- Closes one slot of a 380 V motor stator. It keeps the wires out of the bore, where the rotor turns, and insulates them from the earthed tooth tips.
- Core: 116 mm long, 40 mm bore. The slot opens into the bore through a mouth 1.8 mm wide. At 20.6 mm from the axis it widens behind the tooth tips to 3.4 mm.
- Slot liner: 0.18 mm thick, on the slot's sides and floor, with its open edges at 20.6 mm from the axis. There its walls stand 3.0 mm apart, and each leans outward by 7.5°. It projects 2 mm from both ends of the core.
- The piece goes in lengthwise with the coil and is then varnished in place.
- The winding may reach 110 °C. Room in the slot is wanted for copper.
- 72,000 a year: 24 in each of 3,000 motors.

The wedge has to bridge an open mouth, insulate, and take little room from the copper. I use aramid paper, which stands 110 °C, cut on a steel-rule die and folded over a hot form.

It is a cap, not a flat strip. The crown is 3.0 mm wide and, rounded folds included, laps the tooth tips by 0.6 mm on each side of the 1.8 mm mouth. Two legs reach 2.5 mm down inside the liner. With a flat strip, a wire could touch steel at the liner's open edge; here it is shut off by 2 mm of overlapping paper. The legs lean 7.5°, like the liner's walls.

The paper is 0.25 mm thick. The liner has steel behind it, but the wedge spans the mouth unsupported, and (0.25 / 0.18)³ makes it 2.7 times as stiff. The folds are rounded to 0.5 mm outside.

It is 120 mm long, so it ends level with the liner, 2 mm out of the core at each end.

CAD program (CadQuery, mm):

```python
"""Slot wedge."""

from math import cos, radians, tan
import cadquery as cq

CORE_L = 116
SLOTS = 24
TOOTH = 2
SLOT_TOP = 20.6
PAPER, CUFF, WEDGE_T, WEDGE_R, WEDGE_LAP = 0.18, 2, 0.25, 0.5, 2.5  # the wedge is a cap whose legs lap inside the liner


def between_teeth(count, tooth, inner, outer):
    """The corners of a slot between parallel teeth."""
    half = radians(180 / count)
    side = [(x, x * tan(half) - tooth / 2 / cos(half)) for x in (outer, inner)]
    return side + [(x, -y) for x, y in side[::-1]]


def wedge_section(inset=0):
    """The outside of a wedge, or with an inset the room between its legs."""
    corners = between_teeth(SLOTS, TOOTH + 2 * (PAPER + inset), SLOT_TOP + inset, SLOT_TOP + WEDGE_LAP)
    return cq.Sketch().polygon(corners + corners[:1]).vertices("<X").fillet(WEDGE_R - inset)


base = cq.Workplane("XY", origin=(0, 0, -CUFF))
room = base.placeSketch(wedge_section(WEDGE_T)).extrude(CORE_L + 2 * CUFF)
wedge = base.placeSketch(wedge_section()).extrude(CORE_L + 2 * CUFF).cut(room)

result = wedge
```
